Left side frame of a breaker's spring mechanism. Positions are y/z in mm, rearward and up; its inner face lies at x = −30.

- Rear seat y = 150: M6 bolts at x = −46, z = 114 and 328.
- Main shaft, 22 mm, entering from behind: 130/225.
- Camshaft bush, 20 outside: 52/98. Needle bearing, 12 outside: 35/230.
- 10 mm spigots: 132/135, 82/263, 94.7/234.7, 94.5/44.2, 77.5/42.9, 35/160.
- M6 ties: 132/76, 138/168, 34/301, 104/302.
- M6, heads flush inside: 97.5/256.5, 97.5/276.5, 75/153.5, 75/173.5, 118/127.
- 4 mm pins or M4: 41/292.7, 91/304.1, 56.5/271.5, 34/184, 131/292, 119/331.
- M3: 134.8/250, 112.6/239.7, 64/307, 64/322.
- Earth lug M6: 112/100. Grommet, hole 16: 88/324.
- Pass an 11 mm pin head at 129.1/199; keep the spring visible at 96/128.
- Stay behind y = 24: the buttons' bar, 2 mm sheet, crosses in front at y = 20 to 22, z = 224 to 263, and folds back onto the outer face with a 2 mm inside radius.
- Spring load: 0.9 kN, shared by the spigots at 94.5 and 77.5. At y = 65, x = −61.5 a damper pushes up with 1.6 kN.
- 3,000 yearly.

Nearly everything here is a hole square to one face, so the piece is a flat plate with its own feet: S235, 5 mm, laser cut and folded. Two feet 24 mm high are folded outward to the seat at y = 150, where their bolts can be reached from the front beside the plate.

The damper loads it hardest: 1.6 kN x 29 mm bends some 100 x 5 mm of plate with 110 MPa. The 5 mm also leave room for the countersinks of the M6 screws, whose heads must lie flush inside, and thread for the M3 and M4 screws.

The main shaft comes from behind, so its place is an open notch, 22.2 mm wide, which also centres the plate on the shaft. 

A laser alone doesn't place pivots well enough, so all pivots and seats are reamed, and all threads tapped, in one jig after folding. The feet's bolt holes are drilled there too: they end 2.7 mm from the bend, and folding would pull them oval. Zinc plating protects it and keeps the earth lug's joint conductive.

CAD program (FreeCAD, mm):

```python
"""Left plate. Here x = 0 is its inner face, which the brief has at x = -30; y and z are the brief's."""

import math
import FreeCAD as App
import Part
from FreeCAD import Vector


def polar(centre, radius, angle):
    return (centre[0] + radius * math.cos(math.radians(angle)), centre[1] + radius * math.sin(math.radians(angle)))


def heading(a, b):
    return math.degrees(math.atan2(b[1] - a[1], b[0] - a[0]))


def swung(point, centre, angle):
    return polar(centre, math.dist(point, centre), heading(centre, point) + angle)


SIDES = (-1, 1)
PLAY = 0.2  # end play of levers and links
SLIP = 0.1  # off a seat for a blanked cam or wheel, or a headed stud
CLEAR = {3: 3.4, 4: 4.5, 5: 5.5, 6: 6.6}  # clearance holes by thread; screws that have no lock washer go in with thread glue
SUNK_HEAD = 2.24  # diameters across a countersunk head, ISO 10642
MOUNT_Y = 150
PLATE_X = 30
PLATE_T = 5
PLATE_FEET, FOOT_BOLT_X, PLATE_FOOT_H = (114, 328), 46, 24
SPACERS = [(132, 76), (138, 168), (34, 301), (104, 302)]
PIN_D, SPIGOT_D = 12, 10  # frame pins and release shafts
LINK_W = 16
MAIN = (130, 225)
MAIN_D = 22
MAIN_ARM = 26
DRIVE_ANGLE = 268
DRIVE_PIN = polar(MAIN, MAIN_ARM, DRIVE_ANGLE)
LATCH_PIVOT = (82, 263)
LATCH_PIN, TOGGLE_LINK, PAST_CENTRE = polar(LATCH_PIVOT, 38, 225), 37, 2.5
TOGGLE_ANGLE = heading(LATCH_PIN, DRIVE_PIN) + math.degrees(math.asin(PAST_CENTRE / TOGGLE_LINK))
KNEE = polar(LATCH_PIN, TOGGLE_LINK, TOGGLE_ANGLE)
TOGGLE_STOP = polar(KNEE, (LINK_W + PIN_D) / 2, TOGGLE_ANGLE + 90)
TRIP_SHAFT = (35, 230)
FLAG_SHAFT = (35, 160)
PADDLE_T = 2
PADDLE_H = 33
ACTUATOR_Y = 64
ACTUATOR_STROKE = 6
ACTUATOR_SCREWS = [(0, 43), (0, 58)]
ACTUATOR_Z = TRIP_SHAFT[1] + PADDLE_H + 1
FLANGE_Y = (15.5, 18)
RESET_PIN = (ACTUATOR_Y, ACTUATOR_Z + FLANGE_Y[0] - ACTUATOR_STROKE - 2)
PLUNGER_STOP = (ACTUATOR_Y - 7.5, RESET_PIN[1])  # under the plunger's flange
BUTTON_BAR_Y = 20
BRACKET_T = 2
BRACKET_SCREW = (34, 184)
NEEDLE_SEAT = 11.98
MICROSWITCH_HX = 22.2  # holes' distance along the body
MICROSWITCH_HY = 10.3  # holes' distance across the body
MICROSWITCH_PLUNGER = 6.3  # plunger's place along the body, from its middle
MICROSWITCH_FREE = 10.75  # plunger's top above the body's middle, free
SWITCH_FLAT = 9.1
SWITCH_AT = (MAIN[0] - MICROSWITCH_PLUNGER, MAIN[1] + SWITCH_FLAT + MICROSWITCH_FREE)
SWITCH_SCREWS = [(SWITCH_AT[0] + s * MICROSWITCH_HX / 2, SWITCH_AT[1] + s * MICROSWITCH_HY / 2) for s in SIDES]
CAMSHAFT = (52, 98)
JOURNAL_D = 18
ARM_PIVOT = (132, 135)
ARM_SWING = 22
SPRING_PIN = (84, 180)
SPRING_ANCHOR = (86, 43.5)
FOOT_PIN = 8.5
SPRING_ANGLE = heading(SPRING_ANCHOR, swung(SPRING_PIN, ARM_PIVOT, ARM_SWING / 2))
FRAME_PINS = [ARM_PIVOT, LATCH_PIVOT, TOGGLE_STOP, *[polar(SPRING_ANCHOR, FOOT_PIN, SPRING_ANGLE + s * 90) for s in SIDES]]
DAMPER_Y = (87.5, 65)
NECK_D = 2.8
HOOK_BRIDGE = 2
BRAKE_PIVOT = (118, 127)
DAMPER_BLOCK_Z = (249, 146)
DAMPER_SCREWS = [(10, 7.5), (10, 27.5)]
ALL_DAMPER_SCREWS = [*[(y + u, z + v) for y, z in zip(DAMPER_Y, DAMPER_BLOCK_Z) for u, v in DAMPER_SCREWS], BRAKE_PIVOT]
LATCH_SPRING = (1, 8, 20, 33, 46)  # 0.42 N m at the end of the trip latch's reset, against a drag of 0.2
RETURN_SPRING = (0.7, 6, 21, 26, 34)
HOOK_R = RETURN_SPRING[1] / 2 - RETURN_SPRING[0]
ROUND_POST, ROUND_BRIDGE = [RETURN_SPRING[0] / 2 + reach for reach in (NECK_D / 2, HOOK_R - math.sqrt(HOOK_R**2 - HOOK_BRIDGE**2 / 4))]
BRIDGE_SPAN = RETURN_SPRING[4] - ROUND_POST - ROUND_BRIDGE
RESET_EAR, ROUND_LATCH_POST = (104, 264), (LATCH_SPRING[0] + NECK_D) / 2
RESET_POST = polar(RESET_EAR, LATCH_SPRING[4] - 2 * ROUND_LATCH_POST, 108)
PADDLE_EYE = 6
TRIP_POST = (TRIP_SHAFT[0] + PADDLE_EYE, TRIP_SHAFT[1] + PADDLE_H - PADDLE_T + BRIDGE_SPAN)
BOND_PLATE = (112, 100)
SWITCH_CLIPS = [((131, 292), 0), ((119, 331), 35)]  # inside each mechanism plate, with the heading of the clip's legs
ACTUATOR_LEADS = (88, 324)
PLATE_GROMMET = (11, 16, 20, 17.6, PLATE_T)
YZ = App.Placement(Vector(0, 0, 0), App.Rotation(Vector(1, 1, 1), 120))  # x to y, y to z


def outline(points):
    """A face through corners (u, v) or (u, v, radius)."""
    runs = []
    for before, here, after in zip([points[-1], *points], points, [*points[1:], points[0]]):
        at, r = here[:2], here[2] if len(here) > 2 else 0
        way = heading(before, here)
        turn = (heading(here, after) - way + 180) % 360 - 180
        half = math.radians(abs(turn) / 2)
        crown = polar(at, r / math.cos(half) - r, way + turn / 2 + math.copysign(90, turn))
        runs.append([polar(at, -r * math.tan(half), way), crown, polar(at, r * math.tan(half), way + turn)] if r else [at])
    edges = []
    for run, following in zip(runs, [*runs[1:], runs[0]]):
        if len(run) > 1:
            edges.append(Part.Arc(*[Vector(u, v, 0) for u, v in run]).toShape())
        if math.dist(run[-1], following[0]) > 1e-6:
            edges.append(Part.makeLine(Vector(*run[-1], 0), Vector(*following[0], 0)))
    return Part.Face(Part.Wire(edges))


def side_plate(hand, front, own_holes, sunk):
    """A mechanism plate with two feet folded outward; hand 1 is the right one. Its notch centres it on the main shaft. Its own holes are listed by diameter."""
    root = MOUNT_Y - 2 * PLATE_T
    high1 = PLATE_FEET[1] + PLATE_FOOT_H / 2
    notch = (MAIN_D + PLAY) / 2
    outward = Vector(hand, 0, 0)

    plate = outline([(front, 72, 10), (70, 32, 10), (105, 32, 6), (108, 62, 5), (root, 62, 4), (root, 150, 3), (148, 156, 3), (148, 180, 3), (root, 186, 3),
                     (root, MAIN[1] - notch, 2), (MAIN[0] - notch, MAIN[1] - notch, notch), (MAIN[0] - notch, MAIN[1] + notch, notch), (root, MAIN[1] + notch, 2),
                     (root, high1), (front, high1, 6)]).extrude(Vector(0, 0, hand * PLATE_T))
    plate.Placement = YZ

    foot = outline([(0, root - 1), (0, MOUNT_Y, 2 * PLATE_T), (hand * 28, MOUNT_Y), (hand * 28, MOUNT_Y - PLATE_T),
                    (hand * PLATE_T, MOUNT_Y - PLATE_T, PLATE_T), (hand * PLATE_T, root - 1)]).extrude(Vector(0, 0, PLATE_FOOT_H))
    feet = [foot.translated(Vector(0, 0, z - PLATE_FOOT_H / 2)) for z in PLATE_FEET]
    plate = plate.multiFuse(feet).removeSplitter()

    holes = [
        (JOURNAL_D + 2, [CAMSHAFT]),
        (SPIGOT_D, [*FRAME_PINS, FLAG_SHAFT]),
        (NEEDLE_SEAT, [TRIP_SHAFT]),
        (CLEAR[6], SPACERS),
        (4, [at for at, _ in SWITCH_CLIPS]),
        (3, SWITCH_SCREWS),
        (22, [(96, 128)]),  # shows the closing spring
        (12, [DRIVE_PIN]),  # lets that pin in
        *own_holes.items(),
        (CLEAR[6], sunk),
    ]
    tools = [Part.makeCylinder(d / 2, PLATE_T, Vector(0, y, z), outward) for d, centres in holes for y, z in centres]

    for z in PLATE_FEET:
        tools.append(Part.makeCylinder(CLEAR[6] / 2, PLATE_T, Vector(hand * (FOOT_BOLT_X - PLATE_X), MOUNT_Y - PLATE_T, z), Vector(0, 1, 0)))

    mouth = 6 * SUNK_HEAD
    depth = (mouth - CLEAR[6] + SLIP) / 2
    for y, z in sunk:
        tools.append(Part.makeCone(mouth / 2, mouth / 2 - depth, depth, Vector(0, y, z), outward))
    return plate.cut(tools)


actuator = [(ACTUATOR_Y + u, ACTUATOR_Z + v) for u, v in ACTUATOR_SCREWS]

result = side_plate(-1, BUTTON_BAR_Y + 2 * BRACKET_T, {4: [TRIP_POST, RESET_POST, PLUNGER_STOP, BRACKET_SCREW], CLEAR[3]: actuator, 6: [BOND_PLATE], PLATE_GROMMET[1]: [ACTUATOR_LEADS]}, ALL_DAMPER_SCREWS)
Part.show(result)
```
